Splashing water must stay out of a motor's terminal box (IP44), and this gasket closes the joint between its metal base and plastic lid. Both rims are 111 x 96 mm outside, with walls of about 3 mm. From the rim's centre, three screws stand at (49.5, 42), (49.5, −42) and (−49.5, 0). Each has a steel sleeve 6.5 mm across that holds the rims exactly 2 mm apart. Wires and a capacitor fill the space inside the walls. The cast rim isn't machined. Production is 20,000 boxes a year, with one gasket in each.

The sleeves set the gap, so the material has to fill it with little force and follow an unmachined rim. Closed-cell EPDM foam 3 mm thick does this: in a 2 mm gap it is squeezed by a third, and water can't soak through it.

A flat frame can be die-cut from sheet in one stroke. It is 111.6 x 96.6 outside and 103 x 88 inside, so each side is 4.3 mm wide. That covers the 3 mm walls with some room for misplacing and barely reaches into the wiring space.

At the screws the frame swells inward to a 6.5 mm radius. The holes match the 6.5 mm sleeves, and at least 3 mm of foam is left all round each, so water can't pass along a screw. The sleeves go in through the lid and then keep the gasket in place.

CAD program (FreeCAD, mm):

```python
"""Box gasket."""

import FreeCAD as App
import Part
from FreeCAD import Vector

BOX_L = 111
BOX_W = 96
FOAM = 3
SLEEVE_D = 6.5
BOX_SCREWS = [(49.5, -42), (49.5, 42), (-49.5, 0)]


def rounded(length, width, radius):
    """A block of foam with round corners."""
    block = Part.makeBox(length, width, FOAM, Vector(-length / 2, -width / 2, 0))
    corners = [e for e in block.Edges if e.BoundBox.ZLength > FOAM / 2]
    return block.makeFillet(radius, corners)


def cylinders(radius):
    """A cylinder through the foam at each screw."""
    return [Part.makeCylinder(radius, FOAM, Vector(x, y, 0)) for x, y in BOX_SCREWS]


opening = rounded(BOX_L - 8, BOX_W - 8, 2).cut(cylinders(6.5))

gasket = rounded(BOX_L + 0.6, BOX_W + 0.6, 4).cut(opening)
gasket = gasket.cut(cylinders(SLEEVE_D / 2))

result = gasket.removeSplitter()
Part.show(result)
```
